On the outer face of a prosthetic ankle's frame, this part holds a round magnetic sensor, 14 mm across and 3 mm thick, in line with the ankle shaft and shields it from knocks and dust. The magnet in the shaft's end is flush with the frame's face and the sensor must sit 1 mm from it; with the ankle axis as datum, the frame has M2.5 threads 13.8 mm behind and 6 mm above, and 13 mm ahead and 7.3 mm above, its tip is rounded at 9 mm round the axis, a window in it begins 8.5 mm above the axis, its outer edges, the window's too, are rounded at 1.5 mm, and the sensor's 2 mm lead leaves upward. We need 25 a year.

What matters is the 1 mm air gap, so the part sets it by its own depth. A 14.2 mm pocket, 4 mm deep, opens toward the frame. The 3 mm sensor is glued to its floor, which leaves 1 mm to the frame's face, and 1.5 mm of nylon covers it outside.

The outline wraps the 9 mm tip and two screw eyes of 3.5 mm radius. The wall round the pocket is at least 1.9 mm. A 2.6 mm hole lets the lead out upward, level with the sensor's middle.

Screwed on dry, the cover would let dust in at the top. The hole leaves 0.3 mm round the lead, and the frame's flat ends 7 mm above the axis, where its edge rounds off into the window, 0.1 mm short of the pocket's rim. So both places get a bead of neutral-cure silicone once the screws are tight: one round the lead at the hole's mouth, and one behind the cover along the window's lower edge, reached through the window. Laid last, they cannot lift the cover and widen the air gap.

PA12 does not disturb the magnetic field. Printing from powder makes the pocket and the cross hole in one go, with no tool to pay for.

The model, in OpenSCAD:

```openscad
// Encoder cover. x points ahead and y up, and the ankle axis stands at ANKLE; z = 0 is the outer face, and z = COVER_T lies on the frame.

$fn = 96;

ANKLE = [-12.5, 45];
CLEAR = 2.9;  // M2.5 clearance hole
TIP_R = 9;
VEE_FLOOR = 53.5;  // y of the lower edge of the frame's window
ENCODER_SCREWS = [[-26.3, 51], [0.5, 52.3]];
ENCODER_D = 14;
ENCODER_T = 3;
ENCODER_GAP = 1;
COVER_T = 5.5;
eps = 0.01;

module disc(at, r) {
    translate(at) circle(r);
}

module cover_outline() {
    hull() {
        for (at = ENCODER_SCREWS) disc(at, 3.5);
        disc(ANKLE, TIP_R);
        disc([ANKLE[0], VEE_FLOOR + 1], 1);
    }
}

module cover() {
    difference() {
        linear_extrude(COVER_T) cover_outline();

        // encoder pocket
        translate([ANKLE[0], ANKLE[1], COVER_T - ENCODER_GAP - ENCODER_T])
            cylinder(d = ENCODER_D + 0.2, h = ENCODER_GAP + ENCODER_T + eps);

        // screw holes
        for (at = ENCODER_SCREWS)
            translate([at[0], at[1], -eps])
                cylinder(d = CLEAR, h = COVER_T + 2 * eps);

        // for the 2 mm lead; silicone seals it at fitting
        translate([ANKLE[0], ANKLE[1], COVER_T - ENCODER_GAP - ENCODER_T / 2])
            rotate([-90, 0, 0])
                cylinder(d = 2.6, h = 2 * TIP_R);
    }
}

cover();
```
